Please design the lid for a drone's granule hopper. The pilot must see the filling with the lid shut, and rain must not run in.

Datum: the middle of the mouth's front face, at the lip; x across, y aft. The mouth's outside has corners at (±56, 0), (±162, 97), (±142, 327) and (±112, 351), rounded to 16 mm. The hinge axis lies at y = 365, 4 mm below the lip. At x = ±70, two ears with a 5 mm gap hold a 4 mm pin. The lid swings back by 201 degrees and comes to rest there.

Rotor wash tugs at it; a 10 x 3 mm magnet in the mouth, at (0, 12) with its top 2 mm below the lip, holds a like one in the lid. It is opened with a gloved finger. Sun, dust and fertiliser. One each, 20,000 a year.

Seeing the filling calls for a clear plastic, and knocks rule out acrylic, so it is moulded in PC, about 3 mm thick. The grade must be UV-stabilised, since plain PC yellows and turns brittle in the sun.

A skirt reaches 6 mm below the lip, outside the neck with 0.8 mm of play, so rain drips off outside. The middle of the panel is raised by 6 mm behind a 50 degree slope. This stiffens a lid some 330 mm wide without ribs to look through.

Two lugs, 4.4 mm wide, run back into the hinge ears. Their 4.2 mm holes are drilled in a jig, which saves two slides in the mould.

At the front a boss carries the magnet 0.3 mm above the one in the mouth: close enough to pull well, yet the lid still settles on the lip. A tab 50 mm wide stands 12 mm out from the skirt for the finger.

CAD program (CadQuery, mm):

```python
"""Hopper lid. Drawn shut. The brief's datum, the middle of the mouth's front face at the lip, is at (0, -283, 783)."""

import math
import cadquery as cq


def tan(angle):
    return math.tan(math.radians(angle))


SIDES = (1, -1)  # left, right
RIB_R = 1  # inside corners of mouldings: at the roots of ribs and bosses
NECK = ((56, -283), (162, -186), (142, 44), (112, 68))
NECK_TOP, NECK_R = 783, 16
LID_AXIS = (82, 779)
LID_WALL = 3
LID_SKIRT = 777
LID_HINGE_X = 70
RIM_Z = (765, 781)
MAGNET_AT, MAGNET_D, MAGNET_T, LID_MAGNET_Z = (0, -271), 10, 3, RIM_Z[1] + 0.3  # a pair keeps the lid shut in the rotors' wash


def mirrored(half):
    """A whole outline from its left half."""
    return [*half, *((-x, y) for x, y in reversed(half) if x)]


def outline(points, z, r=0, inset=0):
    wire = cq.Wire.makePolygon([(x, y, z) for x, y in points], close=True)
    if inset:
        wire = wire.offset2D(-inset, "intersection")[0]
    if r:
        wire = wire.fillet2D(r - inset, wire.Vertices())
    return wire


def pad(points, z0, z1, draft, r=0, inset=0):
    """A pad or pocket with that outline at z0, which narrows toward z1 by its draft."""
    base = outline(points, z0, r, inset)
    end = outline(points, z1, r, inset + abs(z1 - z0) * tan(draft))
    return cq.Workplane(obj=cq.Solid.makeLoft([base, end], True))


def block(x0, x1, y0, y1, z0, z1, draft, r=0):
    return pad([(x0, y0), (x1, y0), (x1, y1), (x0, y1)], z0, z1, draft, r)


def post(at, d, z0, z1, draft):
    """A round boss or hole of diameter d at z0, which narrows toward z1 by its draft."""
    r1 = d / 2 - abs(z1 - z0) * tan(draft)
    return (
        cq.Workplane("XZ", origin=(*at, 0))
        .polyline([(0, z0), (d / 2, z0), (r1, z1), (0, z1)])
        .close()
        .revolve(360, (0, 0, 0), (0, 1, 0))
    )


top, (y, z), shape = NECK_TOP + LID_WALL, LID_AXIS, mirrored(NECK)

piece = pad(shape, LID_SKIRT, top, 2, NECK_R, inset=-LID_WALL - 0.6)
piece = piece.union(pad(shape, top, top + 6, 40, 40, inset=24))

# the root of the raised middle
ledge = piece.faces("|Z").faces(">Z[-2]").val()
piece = piece.newObject(ledge.innerWires()[0].Edges()).fillet(LID_WALL)

for side in SIDES:
    x0, x1 = side * LID_HINGE_X - 2.2, side * LID_HINGE_X + 2.2
    piece = piece.union(block(x0, x1, NECK[-1][1] + 1, y + 5, LID_SKIRT, top, 1))
    piece = piece.union(block(x0, x1, y - 6, y + 5, LID_SKIRT, z - 5, 1))

piece = piece.union(
    block(-25, 25, NECK[0][1] - 16, NECK[0][1] + 5, LID_SKIRT, LID_SKIRT + LID_WALL, 2, 5)
)  # finger tab

piece = piece.cut(
    pad(shape, LID_SKIRT, NECK_TOP + 0.15, 2, NECK_R, inset=-0.8).faces(">Z").edges().fillet(RIB_R)
)
piece = piece.cut(
    pad(shape, NECK_TOP, NECK_TOP + 6, 40, 40, inset=25.5).faces(">Z").edges().fillet(LID_WALL)
)

piece = piece.union(post(MAGNET_AT, MAGNET_D + 4, top - 1, LID_MAGNET_Z, 1))
piece = piece.cut(post(MAGNET_AT, MAGNET_D + 0.1, LID_MAGNET_Z + MAGNET_T, LID_MAGNET_Z, -0.5))

# hinge holes
for side in SIDES:
    piece = piece.cut(
        cq.Workplane("YZ", origin=(side * (LID_HINGE_X + 3), y, z)).circle(4.2 / 2).extrude(-side * 7)
    )

result = piece
```
